Ten of these a year link the legs of a motion platform to what lies above and below them. The lower end is a ball that turns in a greased brass seat of 40 mm diameter; the upper end fastens into an aluminium flange with an M16 thread, whose face lies 46 mm above the ball's centre. Between them the part passes through a cap with a 29 mm throat, about 14 mm above the centre, which flares to 46 mm at 35 mm above. It must lean 15 degrees every way without touching the cap, and carry 5,000 N in push or pull, up to 5 degrees off its own axis. A fitter needs a spanner grip on it.

A hard, smooth ball and a tough thread are wanted in one piece. 42CrMo4 allows both: the stud is turned, then only the ball is induction hardened and ground, and the thread stays soft.

The ball is 39.94 mm, leaving 0.06 mm for grease. An 18 mm neck with 3 mm radii lets it lean the full 15 degrees in the 29 mm throat. Above it, a 24 mm collar gives the flange a shoulder to seat on. The collar just clears the cap's flared mouth at full lean, and two flats take a 21 mm spanner.

The M16 end is 21 mm long, with a rounded relief of 13 mm diameter under the thread. That is the weakest section: 5,000 N / 133 mm² = 38 MPa. At 5 degrees off the axis, bending adds 436 N × 49 mm / 216 mm³ = 99 MPa if the seated collar took none of it.

CAD program (CadQuery, mm):

```python
"""Ball stud."""

import math
import cadquery as cq

BALL_D = 40
BALL_PLAY = 0.06
NECK_D, COLLAR_D, COLLAR_FLATS, COLLAR_Z, SHOULDER_Z = 18, 24, 21, 37, 46
STUD_THREAD, STUD_LENGTH, STUD_RELIEF, STUD_RELIEF_D, STUD_RELIEF_R = 16, 21, 4, 13, 1


def on_ball(d, ball=BALL_D):
    """How far from the ball's centre a circle of diameter d lies on it."""
    return math.sqrt(ball**2 - d**2) / 2


STUD_BALL, STUD_FLAT, NECK_R = BALL_D - BALL_PLAY, 10, (COLLAR_D - NECK_D) / 2
STUD_TIP, NECK_Z = -on_ball(STUD_FLAT, STUD_BALL), on_ball(COLLAR_D, STUD_BALL + 2 * NECK_R)
STUD_END, STUD_CHAMFER = SHOULDER_Z + STUD_LENGTH, 1.5
BALL_END = [v * STUD_BALL / (STUD_BALL + 2 * NECK_R) for v in (COLLAR_D / 2, NECK_Z)]

stud = (
    cq.Workplane("XZ")
    .moveTo(0, STUD_TIP)
    .lineTo(STUD_FLAT / 2, STUD_TIP)
    .threePointArc((STUD_BALL / 2, 0), tuple(BALL_END))
    .radiusArc((NECK_D / 2, NECK_Z), NECK_R)
    .lineTo(NECK_D / 2, COLLAR_Z - NECK_R)
    .radiusArc((COLLAR_D / 2, COLLAR_Z), NECK_R)
    .lineTo(COLLAR_D / 2, SHOULDER_Z)
    .lineTo(STUD_RELIEF_D / 2 + STUD_RELIEF_R, SHOULDER_Z)
    .radiusArc((STUD_RELIEF_D / 2, SHOULDER_Z + STUD_RELIEF_R), STUD_RELIEF_R)
    .lineTo(STUD_RELIEF_D / 2, SHOULDER_Z + STUD_RELIEF - STUD_RELIEF_R)
    .radiusArc((STUD_RELIEF_D / 2 + STUD_RELIEF_R, SHOULDER_Z + STUD_RELIEF), STUD_RELIEF_R)
    .lineTo(STUD_THREAD / 2, SHOULDER_Z + STUD_RELIEF)
    .lineTo(STUD_THREAD / 2, STUD_END - STUD_CHAMFER)
    .lineTo(STUD_THREAD / 2 - STUD_CHAMFER, STUD_END)
    .lineTo(0, STUD_END)
    .close()
    .revolve(360, (0, 0, 0), (0, 1, 0))
)

flats = (
    cq.Workplane("XY", origin=(0, 0, COLLAR_Z - NECK_R))
    .pushPoints([(0, COLLAR_FLATS / 2 + 5), (0, -COLLAR_FLATS / 2 - 5)])
    .rect(COLLAR_D, 10)
    .extrude(SHOULDER_Z - COLLAR_Z + NECK_R)
)

result = stud.cut(flats)
```
